The brush roller of a floor robot carries two rubber vanes and two rows of bristles in turn, a quarter turn apart. This is the body that holds them. Datum: the middle of its axis.

- Vanes and rows are 1.6 mm thick and 143.8 mm long. They wave by 3 mm to each side, two full waves along the roller, and their roots sit 7.7 mm from the axis.
- Nothing may let them creep out at the ends.
- ABS end pieces with spigots 13.1 mm across and 6 mm long enter both ends and are welded in ultrasonically. Their 28 mm shields bear on faces 73.5 mm to each side.
- Torque through the end pieces: up to 0.2 N m when hair jams the roller.
- Wet dust and hair; 50,000 a year.

A wavy slot in a round bar would change its depth as it wanders. I therefore cut four flats, 18.6 mm apart, on a round of 20.4 mm. Each flat is 8.4 mm wide and the slot wanders over 7.7 mm, so it stays on the flat and is 1.6 mm deep all along. The slots are 1.7 mm wide for glue, and stop 1.5 mm short of each end, which locks the strips lengthwise.

The body is hollow, to save weight and to cool sooner. Between the slots its wall is still 3.6 mm thick at the ends and 4.4 mm in the middle, and ABS tends to sink above some 3.5 mm. Shallow sink marks there do no harm, as they lie between the strips, where nothing bears. A mould core from each end forms a bore of 13.2 mm that narrows toward the middle. The thinnest wall, under a slot near the end, is 1.25 mm. A jam loads it with 200 / (2 × 157 × 1.25) = 0.5 MPa, so ABS is ample.

The mouths of the bore are chamfered to clear the radius at the root of each spigot. Slides form the two slots that face sideways in the mould.

The part in FreeCAD (millimetres):

```python
"""Roller core."""

import math
import FreeCAD as App
import Part
from FreeCAD import Vector

DRAFT = 0.6  # degrees
RIB_R = 0.6
CORE_HALF = 73.5
SLOT_FLOOR = 7.7
WAVE = 3
CORE_D = 20.4
CORE_FLATS = 18.6
CORE_BORE = 13.2

X_AXIS = Vector(1, 0, 0)


def wave_y(x):
    return WAVE * math.cos(2 * math.pi * x / CORE_HALF)


def wavy(thick, half, z):
    """A band of two waves along the roller."""
    xs = [half * k / 12 for k in range(-12, 13)]
    sides = []
    for side in (-1, 1):
        curve = Part.BSplineCurve()
        curve.interpolate([Vector(x, wave_y(x) + side * thick / 2, z) for x in xs])
        sides.append(curve)
    low, high = sides
    start = Part.LineSegment(high.StartPoint, low.StartPoint)
    end = Part.LineSegment(low.EndPoint, high.EndPoint)
    return Part.Face(Part.Wire([c.toShape() for c in (low, end, high, start)]))


def roller_bore(side):
    """Its mouth is chamfered, to clear the radius at the spigot's root."""
    end = Vector(side * CORE_HALF, 0, 0)
    inward = Vector(-side, 0, 0)
    r = CORE_BORE / 2
    bore = Part.makeCone(r, r - CORE_HALF * math.tan(math.radians(DRAFT)), CORE_HALF, end, inward)
    mouth = Part.makeCone(r + RIB_R, r + RIB_R - 1, 1, end, inward)
    return bore.fuse(mouth)


core = Part.makeCylinder(CORE_D / 2, 2 * CORE_HALF, Vector(-CORE_HALF, 0, 0), X_AXIS)
core = core.common(Part.makeBox(2 * CORE_HALF, CORE_FLATS, CORE_FLATS,
                                Vector(-CORE_HALF, -CORE_FLATS / 2, -CORE_FLATS / 2)))

for side in (1, -1):
    core = core.cut(roller_bore(side))

slot = wavy(1.7, CORE_HALF - 1.5, SLOT_FLOOR).extrude(Vector(0, 0, CORE_D - SLOT_FLOOR))
for k in range(4):
    core = core.cut(slot.rotated(Vector(0, 0, 0), X_AXIS, 90 * k))

result = core
Part.show(result)
```
